This is the visible front of a benchtop laboratory condenser. Positions are (x from the centre, z above the bench), in mm; depths run forward from the steel front panel.

- Cover behind: 466 wide, top at z = 322. Tray top: z = 27; hands reach under it at x = ±110 to ±200.
- Panel: screw holes at (-92, 76), (190, 76), (±190, 306); opening x = -41 to 208, z = 116 to 238; a further 32 × 40 opening behind the switch, for its body, and another behind the lamp, for its tabs.
- Switch and lamp at (1, 269.5) and (166, 269.5) snap into 22.2 × 30.2 holes in a 4 mm wall.
- Two meters, 82 × 44 and 88 × 72, hang in a plate 220 × 96 × 1.5, read by a standing user.
- Hose stubs at (-205, 51) and (-55, 51) end at depth 54. A nut 28 across corners surrounds the second.
- Drain valve at (-130, 51): its 29 mm collar comes out forwards. The knob's back is at depth 48.
- 100 N push on the top edge; no visible screws.
- 200 a year.

At 200 a year a steel injection tool would be hard to pay off, so the shell is cast in polyurethane in a two-part mould, then painted. The mould opens front to back. Walls have 1° of draft, and the meter windows run straight back instead of square to their sloping face, which avoids undercuts.

The wall is 4 mm, as the switch's catches need. The meters' face leans back 20° toward a standing reader and passes through the panel's opening.

Both stubs stand in 36 mm ports. Sleeves run back to the panel and keep drips out of the hollow shell. The knob's boss ends 1 mm behind the knob, and its 31 mm bore lets the valve's collar out.

Four blind bosses take screws from behind. The upper two pass the push to the panel. Counting only the 4 × 24 mm top wall between them, 100 × 380/4 ÷ (4 × 24²/6) = 25 MPa, where rigid cast polyurethane usually bears about 60. The plinth is left open at the handholds.

The model, in CadQuery:

```python
"""Fascia. x and z are the brief's; forward is -y, and the panel's front face lies at y = -3."""

import math
import cadquery as cq

WIDTH = 466
TOP = 322
THICK = 2
FOOT_H = 25
DECK = FOOT_H + THICK
HANDHOLD = (110, 200)  # from the middle, on both sides of front and back
PANEL_FRONT = -3
FACE, CREASE, CHIN, SLOPE, WALL, EDGE_R, DRAFT = -27, 86, DECK, 20, 4, 3, 1
PLINTH_H, PLINTH_IN = 7, 4
DASH_X, RECESS_W, RECESS_TOP, RECESS_SPLAY, RECESS_R = 83.5, 241, 293, 7, 2.5
SWITCH_FACE, LEDGE = -23, 232
SWITCH_Z = 269.5
SWITCH_SPAN = 165
SWITCH_CUT = (22.2, 30.2)
SWITCH_X, LAMP_X = DASH_X - SWITCH_SPAN / 2, DASH_X + SWITCH_SPAN / 2
SURROUND, SURROUND_T, SURROUND_UP = (220, 96), 1.5, 83  # its middle lies so far up the slope
TEMP = (82, 44)
TEMP_AT = (-62, 15)
PIRANI = (88, 72)
PIRANI_AT = (59, 1)
PORT_Z, VALVE_X, PORT_PITCH, PORT_HOLE, BOSS_D, BOSS_FACE = 51, -130, 75, 36, 41, -50
BOSS_BORE = 31  # the drain valve's bonnet and spindle come out through it
DRAIN_X = VALVE_X - PORT_PITCH
PUMP_X = VALVE_X + PORT_PITCH
FASCIA_SCREWS = [(-92, 76), (190, 76), (-190, 306), (190, 306)]
TAN = math.tan(math.radians(SLOPE))
sin, cos = math.sin(math.radians(SLOPE)), math.cos(math.radians(SLOPE))
DASH = cq.Plane(
    origin=(DASH_X, FACE + SURROUND_UP * sin, CREASE + SURROUND_UP * cos),
    xDir=(1, 0, 0),
    normal=(0, -cos, sin),
)


def prism(plane, outline, start, end):
    return cq.Workplane(plane).workplane(offset=start).polyline(outline).close().extrude(end - start)


def slope_y(z, inset=0):
    return FACE + (z - CREASE) * TAN + inset * math.hypot(1, TAN)


def dash_opening(depth, at, size, r, reach):
    """A rounded rectangle, so deep under the slope, drawn straight out to the front."""
    outline = (
        cq.Workplane(DASH)
        .workplane(offset=-depth)
        .center(*at)
        .rect(size[0] - 2 * r, size[1] - 2 * r)
        .offset2D(r)
        .val()
    )
    return cq.Workplane(obj=cq.Solid.extrudeLinear(outline, [], cq.Vector(0, -reach, 0)))


def fascia_body(inset):
    """The fascia without its recess, inset all round."""
    crease = CREASE - inset * math.tan(math.radians(SLOPE / 2))
    body = (
        cq.Workplane("XZ", origin=(0, PANEL_FRONT, (TOP + CHIN) / 2))
        .rect(WIDTH - 2 * inset, TOP - CHIN - 2 * inset)
        .extrude(60, taper=DRAFT)
        .intersect(prism("YZ", [(0, 0), (slope_y(0, inset), 0), (FACE + inset, crease), (FACE + inset, TOP + 1), (0, TOP + 1)], -WIDTH, WIDTH))
    )
    if not inset:
        body = body.edges("not >Y").fillet(EDGE_R)
    # the plinth, open at the handholds
    for a, b in ((PLINTH_IN - WIDTH / 2, -HANDHOLD[1]), (-HANDHOLD[0], HANDHOLD[0]), (HANDHOLD[1], WIDTH / 2 - PLINTH_IN)):
        body = body.union(
            cq.Workplane("XZ", origin=((a + b) / 2, PANEL_FRONT, CHIN + inset))
            .rect(b - a - 2 * inset, 2 * PLINTH_H)
            .extrude(PANEL_FRONT - FACE - inset, taper=DRAFT)
        )
    return body


def fascia_recess(grow):
    """The shallow switch recess and the sloping gauge recess under it."""
    top, ledge, half, floor = RECESS_TOP + grow, LEDGE + grow, RECESS_W / 2 + grow, SWITCH_FACE + grow
    rise, splay = math.tan(math.radians(DRAFT)), math.tan(math.radians(RECESS_SPLAY))
    recess = prism("YZ", [(FACE - 20, top + 24 * rise), (floor, top), (floor, ledge), (FACE + 65, ledge - 1), (FACE + 65, 0), (FACE - 20, 0)], -WIDTH, WIDTH)
    if not grow:
        recess = recess.edges(cq.selectors.NearestToPointSelector((0, floor, ledge))).fillet(RECESS_R)
    recess = recess.intersect(
        prism("XY", [(DASH_X + s * (half - d * splay), FACE + d) for s, d in ((1, -30), (1, 70), (-1, 70), (-1, -30))], 0, TOP)
    )
    if not grow:  # the rounded mouth
        mouth = cq.selectors.BoxSelector(
            (DASH_X - half - 1, FACE - 1, -1), (DASH_X + half + 1, FACE + 1, top + 1), boundingbox=True
        )
        recess = (
            recess.union(prism("YZ", [(FACE, 0), (FACE, top + 10), (FACE - 20, top + 10), (FACE - 20, 0)], DASH_X - half - 10, DASH_X + half + 10))
            .edges(mouth)
            .fillet(RECESS_R)
        )
    above = cq.Workplane(DASH).workplane(offset=-grow).rect(3 * WIDTH, 3 * WIDTH).extrude(WIDTH)
    return recess.intersect(above)


ports = [(x, PORT_Z) for x in (DRAIN_X, PUMP_X)]
back = (0, PANEL_FRONT, 0)

room = fascia_body(WALL).cut(fascia_recess(WALL))
for places, d, reach in ((ports, PORT_HOLE + 2 * WALL, 50), (FASCIA_SCREWS, 12, 32)):  # sleeves and screw bosses
    room = room.cut(cq.Workplane("XZ", origin=back).pushPoints(places).circle(d / 2).extrude(reach, taper=-DRAFT))

# the recess reaches back through the front panel
fascia = (
    cq.Workplane("XZ", origin=(DASH_X, PANEL_FRONT + 40, (CREASE + LEDGE) / 2 + WALL))
    .rect(RECESS_W + 20, LEDGE - CREASE + 10)
    .extrude(40)
    .intersect(fascia_recess(WALL))
    .union(fascia_body(0))
)
# the knob's boss
knob = (VALVE_X, BOSS_FACE, PORT_Z)
fascia = fascia.union(
    cq.Workplane("ZX", origin=knob).circle(BOSS_D / 2 - 0.6).extrude(FACE - BOSS_FACE, taper=-DRAFT)
)
fascia = fascia.faces("<Y").edges().fillet(2)
fascia = fascia.cut(fascia_recess(0)).cut(room)
fascia = fascia.cut(cq.Workplane("ZX", origin=knob).circle(BOSS_BORE / 2).extrude(29, taper=-DRAFT))
fascia = fascia.cut(
    cq.Workplane("XZ", origin=back).pushPoints(ports).circle(PORT_HOLE / 2 - 0.6).extrude(50, taper=-DRAFT)
)
fascia = fascia.cut(
    cq.Workplane("XZ", origin=back).pushPoints(FASCIA_SCREWS).circle(3.4 / 2).extrude(15, both=True)
)
fascia = fascia.cut(
    cq.Workplane("XZ", origin=(0, SWITCH_FACE + WALL, 0))
    .pushPoints([(SWITCH_X, SWITCH_Z), (LAMP_X, SWITCH_Z)])
    .rect(*SWITCH_CUT)
    .extrude(WALL)
)
# pocket for the surround
fascia = fascia.cut(dash_opening(SURROUND_T, (0, -0.3), (SURROUND[0] + 1, SURROUND[1] + 1.6), 5.5, 3))
# windows for the meters
for (w, h), (x, y) in ((TEMP, TEMP_AT), (PIRANI, PIRANI_AT)):
    fascia = fascia.cut(dash_opening(WALL + 1, (x, y + 0.8), (w + 2, h + 3), 1, WALL / cos + 1))

result = fascia
```
